- One of two side plates that form a drone's landing leg; 600 a year.
- Datum: x outward from the craft's centre line, y up from the axis of a horizontal leg tube.
- Top: two clamps on the tube at x = 167 and 191 mm, each with two M3 screws at y = ±15.5 mm. Their side faces lean, so that the two plates close in by 1.4° each towards the ground.
- Middle: two M3 spacers at x = 252 and 268 mm, y = −190 mm.
- Bottom: an M3 bolt at x = 335 mm, y = −359 mm, through a plastic foot of 26 mm diameter. Only the foot may touch the ground.
- A hard landing puts 145 N upward on the foot, shared by the two plates.
- Low mass matters, and the leg should block little wind.

The foot stands some 150 mm outside the clamps, so the plate is a slanting bracket that needs most depth at the top. It tapers from a 49 mm wide head to a 5.5 mm radius round the foot bolt, which keeps metal 7.5 mm off the ground.

Stress is low. At y = −300 mm, below the windows, 72.5 N acts 26 mm to one side, and 18 x 2.5 mm of section sees about 14 MPa. The strips beside the windows may see two or three times that, against a yield near 240. Sideways buckling matters more, which is why I keep 2.5 mm of 6061 and don't go thinner. A pair should buckle near 550 N, an estimate still to be tested.

Two long windows take out the middle, where bending needs little metal, and leave a solid bridge for the spacers. Slots and an eye lighten the head. The laser cuts outline and holes in one go; the edges are then deburred, and the plate is anodised black.

CAD program (CadQuery, mm):

```python
"""Leg plate."""

import math
import cadquery as cq

LEG_T = 2.5
M3_CLEAR = 3.4
CLAMP_PITCH = 31
LEG_Z = 372
LEG_CLAMPS = (167, 191)
FOOT_R = 335
FOOT_D = 26
LEG_DROP = LEG_Z - FOOT_D / 2
LEG_LEAN = 1.4  # the two plates of a leg close in towards the foot
LEG_SPACERS, LEG_SPACER_DROP = (252, 268), 190
LEG_TOP, LEG_HEAD, LEG_KNEE, LEG_TIP, LEG_SLOT, LEG_EYE = 21, (150, 199), -6, 5.5, (20, 5), 9
LEG_WINDOWS = ([(170, -21), (201, -21), (261, -178), (248, -178)], [(258.5, -199), (270.5, -199), (287.5, -247), (283, -247)])


def polar(radius, angle):
    return radius * math.cos(math.radians(angle)), radius * math.sin(math.radians(angle))


def rounded(points, radius):
    """A polygon with all its corners rounded, as thick as the plate."""
    return cq.Workplane("XY").polyline(points).close().extrude(LEG_T).edges("|Z").fillet(radius)


LEG_SCREWS = [(r, side * CLAMP_PITCH / 2) for r in LEG_CLAMPS for side in (-1, 1)]

inner, outer = LEG_HEAD
slant = 1 / math.cos(math.radians(LEG_LEAN))
foot = (FOOT_R, -LEG_DROP * slant)
heel, tip, toe = ((foot[0] + x, foot[1] + y) for x, y in (polar(LEG_TIP, a) for a in (207, 295, 20)))

plate = (
    cq.Workplane("XY")
    .moveTo(*toe)
    .lineTo(outer, LEG_TOP)
    .lineTo(inner, LEG_TOP)
    .lineTo(inner, LEG_KNEE)
    .lineTo(*heel)
    .threePointArc(tip, toe)
    .close()
    .extrude(LEG_T)
    .edges("|Z")
    .edges(">Y or <X")
    .fillet(3)
)
for window, corner in zip(LEG_WINDOWS, (3.5, 1.7)):
    plate = plate.cut(rounded(window, corner))

result = (
    plate
    .pushPoints([(r, 0) for r in LEG_CLAMPS])
    .slot2D(*LEG_SLOT, angle=90)
    .cutBlind(LEG_T)
    .pushPoints([(sum(LEG_CLAMPS) / 2, 0)])
    .circle(LEG_EYE / 2)
    .cutBlind(LEG_T)
    .pushPoints([*LEG_SCREWS, foot, *((r, -LEG_SPACER_DROP * slant) for r in LEG_SPACERS)])
    .circle(M3_CLEAR / 2)
    .cutBlind(LEG_T)
)
```
